- One half of a robot arm's shoulder body; the other half meets it at y = 0. Datum: shoulder axis along y, z up the arm, +x to the back; mm.
- Swings between fork cheeks; the one on this side stands at y = 22.
- Shoulder servo, 45 x 25 case: rear face at y = 17, long end down, leaning 18° to the front. Two M2 threads 29.5 from the axis, 20.5 apart.
- On the axis a 24 idler disc and a looping three-wire lead need room.
- Roll servo: x −11 to 34, y to 12.5, z 14 to 46. Its 45 mm carrier sits above, with an ear on z = 46 and M2.5 threads at (±8, 25).
- Next link: 65 across from z = 62. Its 4 mm pin, at radius 25.5 and −15°, reaches down to z = 57.7 and must stop after 171° either way.
- The other half has 4.2 x 1.2 spigots with screw pilots at (−26.5, 50.5) and (27, 50.5); halves may differ by 0.3.
- A 2 mm gauge pin enters at (0, 26).
- The next link's rim bears a zero line, 0.8 wide, at x = 0 on this side; a line here must meet it when that link stands at 0.
- Shares 4.9 N m at stall; 300 a year.

This half must hold two servos and still pass a cheek closely. PA12 powder printing gives the curved skin, bosses and ledge in one piece without a tool; the wall is 2.2 mm.

The flank is flat at y = 21.5, which leaves 0.5 mm to the cheek. Two bosses reach the shoulder servo's rear face. Countersunk screws grip 2.5 mm there and centre the case. A 40 mm opening round the axis gives the lead its loop.

Above the flank the body widens to a ledge, which seats the carrier's ear and lets its screws enter from below. The back has a raised ridge, because the roll servo reaches x = 34 and the plain skin would leave only about 31 inside at the servo's upper end.

One spigot hole is round, 4.4 mm, and the other is a slot 0.6 mm longer that points at it. That takes up the difference between two prints. A lug near the upper rim stops the next link's pin.

The model, in build123d:

```python
"""Shoulder far shell."""

import math
from collections import namedtuple
from functools import cache
from build123d import *

LIMITS = {"J1": (-160, 160), "J2": (-70, 115), "J3": (-170, 170), "J4": (-75, 113), "J5": (-170, 170), "J6": (-115, 115), "J7": (-180, 180)}
WALL = 2.2
PLAY = 0.2  # round what is laid into a printed pocket
SEAM = 0.5  # gap between links that move
RIM_RADIUS = 1.2
RIB = 2
FAR = 70  # reach of a cut that runs out of the piece
BOSS_D, SPIGOT_D, SPIGOT_H, SPIGOT_SLOT = 7.5, 4.2, 1.2, 0.6  # closing-screw bosses locate the half shells
SHELL_SCREW_SEAT, PILOT_D, PILOT_DEPTH, TAPPING_CLEAR, TAPPING_HEAD = 3, 1.7, 6, 2.4, 4.7
CLEAR = {2: 2.4, 2.5: 2.9, 3: 3.4, 4: 4.5, 5: 5.5}
SUNK_HEAD = {2: 4.48, 2.5: 5.6}  # countersunk screws centre what they hold, and leave it no play
CHAMFER = 0.3
MOUTH = 0.5
Servo = namedtuple("Servo", "length width height nose socket_x holes idler_face spline")
SHOULDER_GAP = 44
HORN_POCKET = 1
HORN_FACE = 5
CASE_HOLES, NOSE_HOLES = [(29.5, -10.25), (29.5, 10.25)], [(8.3, -10.25), (8.3, 10.25)]
ROLL_SERVO = Servo(45, 25, 32, 11, 19, NOSE_HOLES + CASE_HOLES, None, 5.9)
SHOULDER_SERVO = Servo(45, 25, 35, 11, 19, CASE_HOLES, SHOULDER_GAP + 2 * HORN_POCKET - HORN_FACE, 5.9)
CASE_CORNER = 3
CASE_SCREW_GRIP = 2.5
Horn = namedtuple("Horn", "d circle thread spline screw recess dowels")
HORN = Horn(20, 14, 2, 5.9, 3, 6.2, (45, 225))
SHOULDER_HORN = Horn(24, 18, 2.5, 5.9, 3, 6.2, HORN.dowels)
HORN_AIR = 1.5  # on the diameter, where a horn passes a flank
Bearing = namedtuple("Bearing", "bore outside width ball count")
ARM_BEARING = Bearing(30, 42, 7, 3, 22)
BEARING_RISE = 8.5  # from a servo's front face to its bearing; the lead's spiral lies between them
Carrier = namedtuple("Carrier", "servo bearing rise outside flange floor centre lip room lead_at proud", defaults=[0])
ARM_CARRIER = Carrier(ROLL_SERVO, ARM_BEARING, BEARING_RISE, 45, (58, 0, 6), 2, 21, 39.4, 42, 150)  # flange: diameter, from and to z
EAR_W = 26
EAR_SCREW_GRIP = 4.5
EAR_SCREWS = [(x, y) for y in (-25, 25) for x in (-8, 8)]
J3_FACE = 46
J2_TILT = -18
STOP_ARC = {name: 360 - (LIMITS[name][1] - LIMITS[name][0]) - 2 for name in ("J1", "J3", "J5")}  # both stops of a joint together
J3_STOP_AT = -15
STOP_PIN_RADIUS = 25.5
STOP_PIN_D = 4
ZERO_LINE = (0.8, 0.6, 4)
ZERO_PIN_D = 2.1
J2_ZERO = (0, 26)
ARM_D, ARM_SEAM = 65, 61.5
SHOULDER_ROWS = [(ARM_SEAM, -ARM_D / 2, ARM_D / 2, ARM_D / 2), (52, -32, 33, 32.5), (42, -29.5, 34, 33.5), (34, -29.5, 35.5, 36),
                 (24, -34, 38, 40), (12, -39, 39.5, 44), (0, -41, 39, 45)]
SHOULDER_TAIL, SHOULDER_TAIL_LEAN = -42, -6
SHOULDER_LEDGE, LEDGE_SLANT, LEDGE_RADIUS = 39.5, 7, 4
SHOULDER_RIDGE, SHOULDER_RIDGE_W = [(31, 60), (40.5, 55), (41.5, 36), (38, 14)], 30
SHOULDER_SCREWS = [(-26.5, 50.5), (27, 50.5)]
SHOULDER_LOOP_D = 40  # room for the lead round the idler


def across(gap, tilt=0):
    """A servo that lies across its link, the horn toward the near cheek."""
    return Rot(0, -tilt, 0) * Plane((0, HORN_FACE - HORN_POCKET - gap / 2, 0), x_dir=(0, 0, -1), z_dir=(0, -1, 0)).location


J2_SEAT = across(SHOULDER_GAP, J2_TILT)
J3_SEAT = Pos(0, 0, J3_FACE)
NEAR = Rot(90, 0, 0)
OVER = Rot(180, 0, 0)
HERE = Location()
CUT = Mode.SUBTRACT
UP = (Align.CENTER, Align.CENTER, Align.MIN)


def down(frame, places, z):
    """Screws that go in along -z."""
    return [frame * Pos(x, y, z) for x, y in places]


def up(frame, places, z):
    return [place * OVER for place in down(frame, places, z)]


def through_flanks(frame, servo):
    return down(frame, servo.holes, CASE_SCREW_GRIP) + up(frame, servo.holes, -servo.height - CASE_SCREW_GRIP)


def rods(d, z0, z1, places=((0, 0),), mode=Mode.ADD, frame=HERE):
    """Cylinders along z at places (x, y)."""
    with Locations(*[frame * Pos(x, y, (z0 + z1) / 2) for x, y in places]):
        Cylinder(d / 2, abs(z1 - z0), mode=mode)


def cross_rods(d, y0, y1, places=((0, 0),), mode=Mode.ADD):
    """Cylinders along y at places (x, z)."""
    with Locations(*[Pos(x, (y0 + y1) / 2, z) * NEAR for x, z in places]):
        Cylinder(d / 2, abs(y1 - y0), mode=mode)


def block(x, y, z, mode=Mode.ADD, frame=HERE):
    """A box between pairs of coordinates; a single number is a width about the middle."""
    spans = [(-v / 2, v / 2) if isinstance(v, (int, float)) else v for v in (x, y, z)]
    with Locations(frame * Pos(*[(a + b) / 2 for a, b in spans])):
        Box(*[abs(b - a) for a, b in spans], mode=mode)


def slab(x, y, z, corner, mode=Mode.ADD, frame=HERE):
    """A block whose upright corners are rounded."""
    (x0, x1), (y0, y1) = [(-v / 2, v / 2) if isinstance(v, (int, float)) else v for v in (x, y)]
    with BuildSketch(Plane(frame * Pos((x0 + x1) / 2, (y0 + y1) / 2, z[0]))) as outline:
        RectangleRounded(x1 - x0, y1 - y0, corner)
    extrude(outline.sketch, z[1] - z[0], mode=mode)


def sunk_holes(size, seats, depth, play=0):
    """Cuts countersunk holes, and the room over their heads."""
    with Locations(*[seat * Pos(0, 0, play) for seat in seats]):
        CounterSinkHole(CLEAR[size] / 2, SUNK_HEAD[size] / 2 + play, depth, 90)


def mouths(d, seats, size=MOUTH):
    """Chamfers holes whose mouths lie at seats."""
    with Locations(*[seat * Pos(0, 0, -size - PLAY) for seat in seats]):
        Cone(d / 2 - PLAY, d / 2 + 3 * size, 3 * size + PLAY, align=UP, mode=CUT)


def zero_line(radius, seam, way):
    width, depth, length = ZERO_LINE
    block(width, (radius - depth, FAR), (seam - way, seam + way * length), CUT)


def section(z, front, back, half):
    turns = [math.radians(100 + 22.5 * k) for k in range(16)]
    points = [((front + back) / 2 + (back - front) / 2 * math.cos(t), half * math.sin(t), z) for t in turns]
    return Wire([Edge.make_spline(points, periodic=True, parameters=list(range(17)))])


def evened(rows, count=22):
    """Rows at even steps, closer at the open end, on curves through the given ones that never overshoot them."""
    steps = [math.hypot(b[0] - a[0], max(abs(v - u) for u, v in zip(a[1:], b[1:]))) for a, b in zip(rows, rows[1:])]
    rates = [[(v - u) / h for u, v in zip(a, b)] for a, b, h in zip(rows, rows[1:], steps)]
    slopes = [rates[0], *([2 * p * q / (p + q) if p * q > 0 else 0 for p, q in zip(a, b)] for a, b in zip(rates, rates[1:])), rates[-1]]
    for i in (0, 0.25, 0.6, *range(1, count)):
        s, k = i * sum(steps) / (count - 1), 0
        while k < len(steps) - 1 and s > steps[k]:
            s, k = s - steps[k], k + 1
        t, h = s / steps[k], steps[k]
        yield [(1 + 2 * t) * (1 - t) ** 2 * a + t * (1 - t) ** 2 * h * p + t * t * (3 - 2 * t) * b + t * t * (t - 1) * h * q
               for a, b, p, q in zip(rows[k], rows[k + 1], slopes[k], slopes[k + 1])]


def flowing(rows, dome, wall=0, lean=0):
    """A loft through oval rows that ends in a dome. With a wall it is the room inside, which runs past the open end."""
    way = math.copysign(1, dome)
    rows = [(z - way * (k == 0 and wall > 0), front + wall, back - wall, half - wall) for k, (z, front, back, half) in enumerate(rows)]
    z, front, back, half = rows[-1]
    for angle in range(12, 85, 12):
        size, rise = math.cos(math.radians(angle)), math.sin(math.radians(angle))
        middle, reach = (front + back) / 2 + lean * rise ** 2, (back - front) / 2 * size
        rows.append((z + (dome - way * wall) * rise, middle - reach, middle + reach, half * size))
    return Solid.make_loft([section(*row) for row in evened(rows)])


def flanks(gap, ledge, radius, wall=0):
    """Cuts both flat flanks of a body that lies between cheeks; each ends at a slanted ledge."""
    way = math.copysign(1, ledge)
    with BuildSketch(Plane(Pos(0, 0, ledge + way * wall) * Rot(0, way * LEDGE_SLANT, 0) * Plane.YZ.location)) as sides:
        with Locations(*[(side * (gap / 2 - SEAM - wall + FAR / 2), -way * FAR) for side in (-1, 1)]):
            RectangleRounded(FAR, 2 * FAR, radius + wall)
    extrude(sides.sketch, FAR, both=True, mode=CUT)


def ridge(outline, width, wall=0):
    """The raised strip along a link's back."""
    points = [(x - wall, z - wall * (k < 2)) for k, (x, z) in enumerate(outline)]
    root = points[0][0] - 10
    with BuildPart() as strip:
        with BuildSketch(Plane.XZ):
            with BuildLine():
                Polyline(points[3], (root, points[3][1]), (root, points[0][1]), *points[:2])
                ThreePointArc(*points[1:])
            make_face()
        extrude(amount=width / 2 - wall, both=True)
        if not wall:
            fillet(strip.edges().filter_by(lambda edge: edge.bounding_box().max.X > points[0][0] + 1), RIM_RADIUS)
    return strip.part


def servo_room(servo, seat):
    """A lengthwise servo hangs from its carrier, clear of the shells."""
    slab((-servo.nose - PLAY, servo.length - servo.nose + PLAY), servo.width + 2 * PLAY, (-servo.height - PLAY, PLAY), CASE_CORNER + PLAY, CUT, seat)


def lug_width(joint, radius):
    """Of the lug that a roll joint's stop pin meets from either side."""
    return 2 * radius * math.sin(math.radians(STOP_ARC[joint] / 2)) - STOP_PIN_D


def servo_pads(servo, seat, horn):
    """Takes from a room the nest and the horn's collar on the near flank, and the two bosses on the far one."""
    rods(horn.d + HORN_AIR + 2 * RIB, -RIB, FAR, mode=CUT, frame=seat)
    slab((-servo.nose - RIB, servo.length - servo.nose + RIB), servo.width + 2 * RIB, (-RIB, FAR), CASE_CORNER + RIB, CUT, seat)
    rods(BOSS_D, -servo.height, -FAR, servo.holes, CUT, seat)


def servo_holes(servo, seat, horn, loop_d, gap, zero):
    """Cuts the pocket, the screw holes and the openings for horn, idler and gauge pin of a servo that lies across a body."""
    flank = HORN_FACE - HORN_POCKET - SEAM
    slab((-servo.nose - PLAY, servo.length - servo.nose + PLAY), servo.width + 2 * PLAY, (-servo.height, 0), CASE_CORNER, CUT, seat)
    sunk_holes(2, through_flanks(seat, servo), 10, PLAY / 2)
    mouths(SUNK_HEAD[2] + PLAY, down(seat, servo.holes, flank) + up(seat, servo.holes, flank + 2 * SEAM - gap), CHAMFER)
    rods(horn.d + HORN_AIR, -FAR, FAR, mode=CUT, frame=seat)
    rods(loop_d, -servo.height + 3, -FAR, mode=CUT, frame=seat)
    cross_rods(ZERO_PIN_D, 0, FAR, [zero], CUT)


def spigots(screws, y=0):
    """Spigots on a near piece's bosses enter the far piece, which the screws pass."""
    with BuildPart(mode=Mode.PRIVATE) as pegs:
        cross_rods(SPIGOT_D, y, y + SPIGOT_H, screws)
        chamfer(pegs.edges().group_by(Axis.Y)[-1], CHAMFER)
    add(pegs.part.solids())
    cross_rods(PILOT_D, y + SPIGOT_H, y + SPIGOT_H - PILOT_DEPTH, screws, CUT)


def spigot_holes(screws, y=0):
    """The first spigot locates the far piece, the second clocks it in a slot that points at the first, and any others stand free"""
    first_x, first_z = screws[0]
    for d, start, end in ((SPIGOT_D + PLAY, y, y + SPIGOT_H + PLAY), (TAPPING_CLEAR, y, FAR), (TAPPING_HEAD, y + SHELL_SCREW_SEAT, FAR)):
        with BuildSketch(Plane.XZ.offset(-end)) as holes:
            for k, (x, z) in enumerate(screws):
                with Locations((x, z)):
                    if k == 1:
                        SlotCenterToCenter(SPIGOT_SLOT, d, rotation=math.degrees(math.atan2(z - first_z, x - first_x)))
                    else:
                        Circle((d + SPIGOT_SLOT if k else d) / 2)
        extrude(holes.sketch, end - start, mode=CUT)


@cache
def shoulder_body():
    rib = J3_FACE + ARM_CARRIER.flange[2] + PLAY
    with BuildPart() as room:
        add(flowing(SHOULDER_ROWS, SHOULDER_TAIL, WALL, SHOULDER_TAIL_LEAN))
        add(ridge(SHOULDER_RIDGE, SHOULDER_RIDGE_W, WALL))
        flanks(SHOULDER_GAP, SHOULDER_LEDGE, LEDGE_RADIUS, WALL)
        servo_pads(SHOULDER_SERVO, J2_SEAT, SHOULDER_HORN)
        for side in (-1, 1):  # seats of the carrier's ears
            block(EAR_W, (side * (SHOULDER_GAP / 2 - SEAM - 1), side * FAR), (SHOULDER_LEDGE - LEDGE_RADIUS, J3_FACE), CUT)
        block(2 * FAR, 2 * FAR, (rib, rib + RIB), CUT)
        block((-FAR, 0), lug_width("J3", STOP_PIN_RADIUS), (rib, ARM_SEAM - SEAM), CUT, Rot(0, 0, J3_STOP_AT))
        cross_rods(BOSS_D, -FAR, FAR, SHOULDER_SCREWS, CUT)
    with BuildPart() as body:
        add(flowing(SHOULDER_ROWS, SHOULDER_TAIL, 0, SHOULDER_TAIL_LEAN))
        flanks(SHOULDER_GAP, SHOULDER_LEDGE, LEDGE_RADIUS)
        fillet(body.edges(Select.NEW), RIM_RADIUS)
        add(ridge(SHOULDER_RIDGE, SHOULDER_RIDGE_W))
        fillet(body.edges(Select.NEW), RIM_RADIUS)
        add(room.part, mode=CUT)
        rods(ARM_CARRIER.outside + 2 * PLAY, J3_FACE, ARM_SEAM, mode=CUT)
        sunk_holes(2.5, up(J3_SEAT, EAR_SCREWS, -EAR_SCREW_GRIP), 8, PLAY / 2)  # under the ledges
        servo_room(ROLL_SERVO, J3_SEAT)
        servo_holes(SHOULDER_SERVO, J2_SEAT, SHOULDER_HORN, SHOULDER_LOOP_D, SHOULDER_GAP, J2_ZERO)
        zero_line(ARM_D / 2, ARM_SEAM, -1)
    return body.part


whole = shoulder_body()
screws = SHOULDER_SCREWS
near = False

with BuildPart() as half:
    add(whole)
    split(bisect_by=Plane.XZ, keep=Keep.TOP if near else Keep.BOTTOM)
    (spigots if near else spigot_holes)(screws)

result = half.part
```
